This piece closes the rear of a robot joint's motor housing. Stations run rearward from the housing's rear face; angles run clockwise from the top, seen from the front.

- Housing: 86 mm bore, 98 mm outside; on 92, eight M3 from 30° and a 3 mm dowel at 97.5°.
- Brake, 2 N m, fitted from the front: 66 mm, rear face at −5.5; three M3 on 60 from 110°.
- Floating bearing: 37 mm, −5 to +2, with a 60 N spring 1.3 high behind it.
- Magnet ring on the shaft: 56 mm. Its 32 mm hub starts at +5; its set screws, at +7, are reached from outside at 180° and 270°.
- Sensor board at +12.5: four M2.5 on 83.5 from 38°.
- Cover: 94 mm bore, seated at +10; M3 into +12.5, on 88 at 52.5°, 142.5°, 232.5° and 330°.
- Leads at 24° and 72°, radius 38, with plugs up to 11.5 × 5.2, kept off the magnet ring.

1,200 a year, indoors.

The brake, the bearing and the housing must share one axis. Their seats all open forward, so one chucking can turn them in 6061 bar: an 85.98 mm spigot, a 66.04 mm recess 1 mm deep, and a 37.02 mm bore in which the bearing slides. A lip of 31 mm bore behind it backs the spring.

A 3 mm web carries the brake, whose screws come from behind. Behind the web, a 78 mm room leaves 11 mm round the magnet ring, 4.5 mm at the ducts. Two closed ducts of 14 × 7 mm pass the plugs, with 2 mm walls toward the ring, so a loose lead cannot rub on it.

The eight housing screws sit in rim notches with floors at +6.7. Their 3 mm heads end at +9.7, below the cover's seat. The dowel hole is 3.1 mm, since the spigot does the centring. Two 4 mm radial holes reach the set screws.

The model, in build123d:

```python
"""Carrier. Carries the brake, the rear bearing, the boards and the cover.

The solid's z = 0 is the housing's rear face; z runs rearward and x points to the top.
Names in _Z count from the joint's output face, 94 mm further forward: take off 94 for the brief's stations.
"""

import math
from collections import namedtuple
from build123d import *

Pattern = namedtuple("Pattern", "circle count first odd", defaults=[0])  # odd: how far the last one stands out of step
FRONT, REAR = 180, 0  # the side from which a hole or screw enters
BODY_D = 98
CARRIER_Z = 94
COVER_Z = 104
EDGE, LEAD_IN = 0.4, 0.5
ROTOR_TURN = 180
CARRIER_SCREWS = Pattern(92, 8, 30)
SINK_D, SINK = 6, 3.3  # rim notches for M3 heads: width, and depth below the cover's seat
PITCH = {2: 0.4, 2.5: 0.45, 3: 0.5, 4: 0.7}
TAP_DRILL = {2: 1.6, 2.5: 2.05, 3: 2.5, 4: 3.3}
CLEAR = {2: 2.4, 2.5: 2.9, 3: 3.4, 4: 4.5}
POINT, MOUTH = 140, 0.2  # drill point; chamfer at a hole's mouth
SLIP = 0.02
PILOT = 0.04
SPIGOT = 0.1
DOWEL_D = 3
DOWEL_DRILLED = 4.8
DOWEL_FREE = DOWEL_D + 0.1
BEARING = (25, 37, 7)
REAR_BEARING_Z = 89
SPRING_GAP = 1.3
LIP_D = 31
FLOATING_SEAT_D = BEARING[1] + SLIP  # G7: the rear bearing slides in it under the wave spring
ROOM_D = 86
BRAKE_D = 66
WEB_Z = 88.5
WEB_T = 3
BRAKE_PILOT = 1
BRAKE_SCREWS = Pattern(60, 3, 110)
CARRIER_BORE, CARRIER_BOSS_D, CARRIER_BOSS_Z, DECK_Z, COVER_BORE = 78, 43, 98.5, 106.5, 94
CARRIER_DOWEL = Pattern(CARRIER_SCREWS.circle, 1, 97.5)
CARRIER_FACE_Z, SPIGOT_L, SPIGOT_NOSE_D = WEB_Z - BRAKE_PILOT, 2.5, ROOM_D - 0.4
LEAD_R, LEAD_SLOT_W, LEAD_SLOT_L, LEAD_WALL, CARRIER_FILLET = 38, 7, 14, 2, 4.5  # two closed ducts keep the leads off the motor's encoder
SIGNAL_DUCT, PHASE_DUCT = 24, 72
SET_ANGLES = (0, 90)
ACCESS_D = 4
STANDOFFS = Pattern(83.5, 4, 38)
STANDOFF_TAP = 6
SCALE_T = 1
SENSOR_GAP = 0.4
SENSOR_T = 0.9
HUB_DISC_T = 1.2
MOTOR_HUB_L = 4
SCALE_OFF = SENSOR_T + SENSOR_GAP + SCALE_T  # from a face of the sensor board to the back of its magnet ring
MOTOR_SCALE_Z = DECK_Z - SCALE_OFF
MOTOR_SET_Z = MOTOR_SCALE_Z - HUB_DISC_T - MOTOR_HUB_L / 2
COVER_SCREWS = Pattern(88, 4, 52.5, odd=7.5)
COVER_TAP = 7.5


def measured_from(station, rows):
    """Rows of a turned section, (diameter, station, chamfer), moved to the piece's own origin."""
    return [(row[0], round(row[1] - station, 3), *row[2:]) for row in rows]


def corners(rows):
    """The section's corners as (radius, z), with its chamfers cut."""
    plain, out = [Vector(row[0] / 2, row[1]) for row in rows], []
    for k, (row, here) in enumerate(zip(rows, plain)):
        near = (plain[k - 1], plain[(k + 1) % len(rows)])
        out += [here + (other - here).normalized() * row[2] for other in near] if len(row) > 2 else [here]
    return [(round(p.X, 4), round(p.Y, 4)) for p in out]


def section(rows):
    with BuildSketch(Plane.XZ) as sketch:
        Polygon(*corners(rows), align=None)
    return sketch.sketch


def around(pattern, z=0, side=REAR):
    angles = [pattern.first + 360 * k / pattern.count + pattern.odd * (k == pattern.count - 1) for k in range(pattern.count)]
    return [Rot(0, 0, angle) * Pos(pattern.circle / 2, 0, z) * Rot(side, 0, 0) for angle in angles]


def outward(radius, z, angle):
    return Rot(0, 0, angle) * Pos(radius, 0, z) * Rot(0, 90, 0)


def radial(radius, z, turn=0):
    """Places on the set screws' lines."""
    return [outward(radius, z, turn + angle) for angle in SET_ANGLES]


def point(d):
    """The length of a drill's point."""
    return d / 2 / math.tan(math.radians(POINT / 2))


def drill_depth(d, depth):
    """How deep a blind thread is drilled."""
    return depth + 3 * PITCH[d]


def hole(*steps, mouth=MOUTH, tip=0):
    """A stepped hole from z = 0 downward: (diameter, depth) for each step."""
    rows, top = [(0, 0), (steps[0][0] + 2 * mouth, 0)], mouth
    for d, depth in steps:
        rows += [(d, -top), (d, -depth)]
        top = depth
    with BuildPart() as cutter:
        revolve(section(list(dict.fromkeys(rows + [(0, -top - tip)]))), Axis.Z)
    return cutter.part


def tapped(d, depth):
    return hole((d, depth), (TAP_DRILL[d], drill_depth(d, depth)), tip=point(TAP_DRILL[d]))


SPRING_SEAT_Z = REAR_BEARING_Z + BEARING[2] + SPRING_GAP
CARRIER = measured_from(CARRIER_Z, [
    (FLOATING_SEAT_D, WEB_Z, LEAD_IN), (BRAKE_D + PILOT, WEB_Z), (BRAKE_D + PILOT, CARRIER_FACE_Z, 0.3), (SPIGOT_NOSE_D, CARRIER_FACE_Z, LEAD_IN),
    (SPIGOT_NOSE_D, CARRIER_Z - SPIGOT_L - 1), (ROOM_D - SLIP, CARRIER_Z - SPIGOT_L), (ROOM_D - SLIP, CARRIER_Z), (BODY_D, CARRIER_Z, 0.2), (BODY_D, COVER_Z, 0.3),
    (COVER_BORE - SPIGOT, COVER_Z), (COVER_BORE - SPIGOT, DECK_Z, EDGE), (CARRIER_BOSS_D, DECK_Z), (CARRIER_BOSS_D, CARRIER_BOSS_Z),
    (LIP_D, CARRIER_BOSS_Z, 0.2), (LIP_D, SPRING_SEAT_Z), (FLOATING_SEAT_D, SPRING_SEAT_Z)])


def encoder_room():
    """The carrier's inside, clear of the wall round the two ducts."""
    overrun = math.degrees((LEAD_SLOT_L - LEAD_SLOT_W) / 2 / LEAD_R)
    with BuildSketch() as room:
        Circle(CARRIER_BORE / 2)
        with BuildLine(mode=Mode.PRIVATE) as middle:
            CenterArc((0, 0), LEAD_R, SIGNAL_DUCT - overrun, PHASE_DUCT - SIGNAL_DUCT + 2 * overrun)
        SlotArc(middle.wire(), LEAD_SLOT_W + 2 * LEAD_WALL, mode=Mode.SUBTRACT)
        fillet([v for v in room.vertices() if v.Y > 1 and math.hypot(v.X, v.Y) > LEAD_R], CARRIER_FILLET)
    return room.sketch


def duct(angle):
    with BuildSketch() as slot:
        with Locations(Rot(0, 0, angle) * Pos(LEAD_R, 0)):
            SlotOverall(LEAD_SLOT_L, LEAD_SLOT_W, rotation=90)
    return slot.sketch


with BuildPart() as carrier:
    revolve(section(CARRIER), Axis.Z)
    with BuildSketch(Plane.XY.offset(WEB_Z + WEB_T - CARRIER_Z)):
        add(encoder_room())
        Circle(CARRIER_BOSS_D / 2, mode=Mode.SUBTRACT)
    extrude(amount=DECK_Z - WEB_Z - WEB_T, mode=Mode.SUBTRACT)
    with BuildSketch(Plane.XY.offset(COVER_Z - SINK - CARRIER_Z)):  # notches in the rim, for the screw heads
        with Locations(*[place * Pos(SINK_D / 2, 0) for place in around(CARRIER_SCREWS)]):
            SlotCenterToCenter(SINK_D, SINK_D)
    extrude(amount=DECK_Z - COVER_Z + SINK, mode=Mode.SUBTRACT)
    with BuildSketch(Plane.XY.offset(CARRIER_FACE_Z - CARRIER_Z)):  # wide enough for the plugs
        add([duct(SIGNAL_DUCT), duct(PHASE_DUCT)])
    extrude(amount=DECK_Z - CARRIER_FACE_Z, mode=Mode.SUBTRACT)
    with Locations(*around(CARRIER_SCREWS, COVER_Z - SINK - CARRIER_Z)):
        add(hole((CLEAR[3], COVER_Z - SINK - CARRIER_Z), mouth=0), mode=Mode.SUBTRACT)
    with Locations(*around(BRAKE_SCREWS, WEB_Z - CARRIER_Z, FRONT)):
        add(hole((CLEAR[3], WEB_T), mouth=0), mode=Mode.SUBTRACT)
    with Locations(*around(COVER_SCREWS, DECK_Z - CARRIER_Z)):
        add(tapped(3, COVER_TAP), mode=Mode.SUBTRACT)
    with Locations(*around(STANDOFFS, DECK_Z - CARRIER_Z)):
        add(tapped(2.5, STANDOFF_TAP), mode=Mode.SUBTRACT)
    with Locations(*around(CARRIER_DOWEL, 0, FRONT)):
        add(hole((DOWEL_FREE, DOWEL_DRILLED), tip=point(DOWEL_FREE)), mode=Mode.SUBTRACT)
    with Locations(*radial(BODY_D / 2, MOTOR_SET_Z - CARRIER_Z, ROTOR_TURN)):
        add(hole((ACCESS_D, (BODY_D - CARRIER_BORE) / 2 + 1), mouth=0), mode=Mode.SUBTRACT)

result = carrier.part
```
